Design the hub that carries a 5 kg wire spool and turns with it on a fixed spindle.

Distances in mm from the spindle flange's face:
- Spindle: anodised aluminium, 19.84 across up to 33, then 14 across up to 58.
- A 2 thick felt brake washer, 53 across, lies on the flange and rubs on the hub's back.
- A spring presses the hub back with 120 N through a 26 washer, which bears on the hub at 36. The spring and its screw need a clear bore out to the front, closed by a plug for a 28 hole.
- Spool: 50.5 bore, from 10 to 65, with a driving hole 10 across and 10 deep at 44.5 radius.
- Hand nut: M42 x 2, 10 thick, from 66.8. A rubber washer, 43 x 57 and squeezed to 1.8, lies between it and the spool.
- Load: 200 N radial; brake torque about 1 N m.
- No lubrication; 400 a year.

The hub is its own bearing, so it is acetal, which runs dry on anodised aluminium. The 20 mm bore has 0.16 mm of play and about 30 mm of length: 200 N gives roughly 0.3 MPa on average, more at the front.

It is turned from bar. A 50 mm barrel centres the spool with 0.25 mm a side. Behind it, a 104 mm flange, 8 mm thick, backs the spool and reaches past the driving hole. An M5 thread goes through this flange at 44.5 mm radius, and a cap screw's head serves as the driving pin. At 1 N m it carries only 22 N, and the hand nut carries no torque.

The bore steps from 20 to 28 mm at 36 mm, and the step takes the spring's washer. The front 28 mm bore holds the spring and the plug.

The barrel ends inside the spool, and a relief groove follows it, so the M42 nut always clamps the spool before it runs out of thread. The nose ends at 77 mm, level with the nut.

The model, in CadQuery:

```python
"""Spool hub. z = 0 is the back of the spindle's flange, 8 behind the face that the brief measures from."""

import cadquery as cq

SPOOL_X = 155
BRACKET_T = 5
BRACKET_X = 130
COVER_T = 2
SPOOL_DRIVE = (0, 44.5)
SPINDLE_X = BRACKET_X + BRACKET_T + COVER_T
SPINDLE_FLANGE = 8
SPINDLE_END = 66
SPINDLE_D = 20
DRAG_WASHER = (21, 53, 2)
HUB_BACK, HUB_SEAT, HUB_WEB, HUB_NOSE = SPINDLE_FLANGE + DRAG_WASHER[2], SPOOL_X - SPINDLE_X, 44, 85
HUB_THREAD_D, HUB_BORE = 42, 28
SPOOL_HUB = [
    (SPINDLE_D / 2 + 0.5, HUB_BACK),
    (51.5, HUB_BACK),
    (52, HUB_BACK + 0.5),
    (52, HUB_SEAT),
    (25, HUB_SEAT),
    (25, SPINDLE_END - 2),
    (24, SPINDLE_END - 1),
    (HUB_THREAD_D / 2, SPINDLE_END - 1),
    (HUB_THREAD_D / 2, HUB_NOSE - 1),
    (HUB_THREAD_D / 2 - 1, HUB_NOSE),
    (HUB_BORE / 2 + 0.5, HUB_NOSE),
    (HUB_BORE / 2, HUB_NOSE - 0.5),
    (HUB_BORE / 2, HUB_WEB),
    (SPINDLE_D / 2, HUB_WEB),
    (SPINDLE_D / 2, HUB_BACK + 0.5),
]
HUB_RELIEF = (19.5, SPINDLE_END - 1, SPINDLE_END + 3)  # radius and ends
HUB_PIN_D = 5  # a cap screw's head is the pin

hub = cq.Workplane("XZ").polyline(SPOOL_HUB).close().revolve(360, (0, 0, 0), (0, 1, 0))

r, start, end = HUB_RELIEF
relief = cq.Workplane("XY", origin=(0, 0, start)).circle(r + 2).circle(r).extrude(end - start)
hub = hub.cut(relief)

hub = (
    hub.copyWorkplane(cq.Workplane("XY", origin=(0, 0, HUB_SEAT)))
    .pushPoints([SPOOL_DRIVE])
    .hole(HUB_PIN_D)
)

result = hub
```
